Six small lugs per cabinet, 1,800 a year, tie a steel stand to the wooden case above it. Each is welded to the inner face of a 22 mm square rail, with its top level with the rail's top. A wooden strip rests on both.

An M6 x 16 screw comes up from below, 14 mm in from the rail's face, with an 18 mm washer 1.6 thick. It needs at least 10 mm of its length above the lug. The welded stand can be up to 1 mm out of place in any direction.

When somebody lifts the cabinet by its case, the stand hangs from these screws. It weighs about 55 N; assume that one lug takes it all. Fitters reach in here by hand, and the coating must hold on the edges.

Mild steel S235, 3 mm thick, laser cut and welded along its 40 mm straight edge. With 55 N at 14 mm from the weld, the bending stress is 55 x 14 / (40 x 3² / 6) = 13 MPa, so one lug alone is safe. Lug and washer together use 4.6 mm of the screw and leave 11.4 for the thread above.

The hole is 8 mm for a 6 mm screw. That gives 1 mm all round for the stand's error, and the 18 mm washer still covers it.

The lug reaches 26 mm from the rail, 3 mm beyond the washer. The two free corners have a 6 mm radius for the fitters' hands. Tumbling takes the sharpness off the cut edges, which also helps the powder coat to hold there. The piece is flat, so it needs no bending tool.

CAD program (CadQuery, mm):

```python
"""Tab."""

import cadquery as cq

RAIL = 22
TAB_W, TAB_L, TAB_T, TAB_R, TAB_HOLE = 40, 26, 3, 6, 8  # the wide hole takes up the welded frame's scatter
SPACER_INSET = 6
SPACER_W = 60
SPACER_MID = SPACER_INSET + SPACER_W / 2

result = (
    cq.Workplane("XY")
    .box(TAB_W, TAB_L, TAB_T, centered=(True, False, False))
    .edges("|Z and >Y")
    .fillet(TAB_R)
    .cut(
        cq.Workplane("XY")
        .center(0, SPACER_MID - RAIL)
        .circle(TAB_HOLE / 2)
        .extrude(TAB_T)
    )
)
```
